Five horizontal or gently sloping rails form each side of a wire can lane, and this piece holds them at their heights at two places along the side, in the middle and near the front. The rails are 5 mm wires whose outer faces lie in one plane, 98.5 mm from the lane's centre line; above the lowest rail's axis the others cross at 9 to 23 mm, 100 mm, 258 to 264 mm and 338 mm, depending on the place. Near the front the rail at 100 mm also turns back on itself and crosses the piece again at 80 mm. A neighbouring lane starts 106 mm from the centre line, the cans put some 40 N on each piece, hands reach in from above during washing, and the yearly need is 80,000.

With only 7.5 mm between the rails and the next lane, the piece has to be a single layer of wire. It is 5 mm S355, the same wire as the rails, which leaves 2.5 mm free and resistance welds to them at each crossing.

Bending the wire into a hairpin gives two legs, 31 mm apart, from one piece. Each rail is then held at two points and can't pivot about a single weld. The half circle at the top, 344.5 mm above the lowest rail's axis, joins the legs just above the top rail and leaves no wire end where hands reach in.

The free ends point down and stop 2 mm below the lowest rail's axis, inside that rail's own thickness, so they never touch what the lane stands on. They are chamfered 0.5 mm. The legs are straight, so one shape serves both places despite the sloping rails.

The part in CadQuery (millimetres):

```python
"""Upright."""

import cadquery as cq

WIRE_D = 5
UPRIGHT_W = 31
UPRIGHT_H = 344.5
UPRIGHT_TAIL = 2
WIRE_EDGE = 0.5  # chamfer on the free ends of wires

r = UPRIGHT_W / 2
path = (
    cq.Workplane("YZ")
    .moveTo(-r, -UPRIGHT_TAIL)
    .lineTo(-r, UPRIGHT_H - r)
    .threePointArc((0, UPRIGHT_H), (r, UPRIGHT_H - r))
    .lineTo(r, -UPRIGHT_TAIL)
)

result = (
    cq.Workplane("XY", origin=(0, -r, -UPRIGHT_TAIL))
    .circle(WIRE_D / 2)
    .sweep(path)
    .faces("<Z")
    .edges()
    .chamfer(WIRE_EDGE)
)
```
